Paint on a robot's forearm is dosed by a small gear pump. We need a block on the pump's end face that connects its hoses, measures the outlet pressure and lets paint back to the inlet when the pressure gets too high.

With the pump's axis as zero, the inlet is at (12, 14) and the outlet at (−12, 14), both 5 mm bores with face seals in the pump. It has M4 threads at (0, 5) and (0, 23).

The hose fittings have M6 threads 5 mm long. The pressure sensor has a flush face and an M8 thread 7 mm long. The relief valve is an M12 cartridge that opens at 10 bar; its 7 mm nose seals in a bore, and its tip lies 42 mm from the seat of its head.

Colours change often, so no old paint may stay behind in corners. Solvent flushes the lines. 200 a year.

Old paint stays in dead ends, so I place the valve and the sensor right at the outlet's flow. Two 5 mm bores run straight up from the pump's ports to the hose threads. One cross bore at mid-height joins them. The relief valve comes in from the inlet's side, past the inlet bore, and its tip ends at the wall of the outlet. The sensor comes from the other end and faces the same bore, so every flush washes both.

This sets the length. The valve's 42 mm puts its face at x = +34, and the sensor's thread puts the other end at −24, which makes 58 mm. The section is 28 × 30 mm, with 8 mm of metal beside the M12 thread.

A pocket remains round the valve's stem at the inlet, shallow ones lie before the valve's tip and the sensor's face, and 2 mm of open thread lies under each hose fitting; a flushing test must show that they come clean.

Stainless 304 resists paint and solvent. Every passage is a straight bore, so a piece of flat bar is drilled and tapped from three sides, reamed to 7 mm where the valve's nose seals, and passivated.

CAD program (FreeCAD, mm):

```python
"""Pump block."""

import FreeCAD as App
import Part
from FreeCAD import Vector

METRIC = {4: {"pitch": 0.7, "clear": 4.5}, 8: {"pitch": 1.25, "clear": 9}, 12: {"pitch": 1.75, "clear": 13.5}}
X = Vector(1, 0, 0)
Z = Vector(0, 0, 1)


def holes(part, points, out, diameter, depth):
    """Plain holes from points on a face that looks toward out."""
    for p in points:
        part = part.cut(Part.makeCylinder(diameter / 2, depth, p, -out))
    return part


def drilled(part, points, out, diameter, depth):
    """Blind holes that end in the drill's point."""
    r = diameter / 2
    for p in points:
        bore = Part.makeCylinder(r, depth, p, -out)
        tip = Part.makeCone(r, 0, 0.6 * r, p - out * depth, -out)
        part = part.cut(bore.fuse(tip))
    return part


def tapped(part, points, out, size, depth):
    """Blind threads; the tap drill goes three pitches further."""
    pitch = METRIC[size]["pitch"]
    part = drilled(part, points, out, size - pitch, depth + 3 * pitch)
    return holes(part, points, out, size, depth)


VALVE_THROAT = 4
VALVE_NOSE = 7
CHAMBER_DEEP = 24
CHAMBER_R = (12 - METRIC[12]["pitch"]) / 2
PUMP_PORTS, PUMP_BLOCK, PUMP_BLOCK_SCREWS = [(12, 14), (-12, 14)], (-24, 34, 0, 28, 30), [(0, 5), (0, 23)]  # inlet, outlet; the block's sides and height
RELIEF_SEAT = 42


def valve_seats(part, points, seat):
    """For M12 cartridges in a face that looks along x: thread, chamber, and the bore for the nose."""
    part = drilled(part, points, X, 2 * CHAMBER_R, CHAMBER_DEEP)
    part = holes(part, points, X, 12, 13)
    return drilled(part, points, X, VALVE_NOSE, seat + 1)


def make_pump_block():
    """Lies on the pump's two ports. A cross bore joins them through the relief valve, whose seat and the sensor's face lie at the outlet's wall, where the flush reaches them."""
    x0, x1, y0, y1, high = PUMP_BLOCK
    cross_y, cross_z = PUMP_PORTS[0][1], high / 2
    ports = [Vector(x, y, high) for x, y in PUMP_PORTS]
    screws = [Vector(x, y, high) for x, y in PUMP_BLOCK_SCREWS]
    valve = [Vector(x1, cross_y, cross_z)]
    sensor = [Vector(x0, cross_y, cross_z)]

    piece = Part.makeBox(x1 - x0, y1 - y0, high, Vector(x0, y0, 0))
    piece = holes(piece, ports, Z, 5, high)
    piece = holes(piece, ports, Z, 6, 7)
    piece = holes(piece, valve, X, VALVE_THROAT, x1 - x0)
    piece = valve_seats(piece, valve, RELIEF_SEAT)
    piece = tapped(piece, sensor, -X, 8, 8)
    piece = holes(piece, screws, Z, METRIC[4]["clear"], high)
    return piece


result = make_pump_block()
Part.show(result)
```
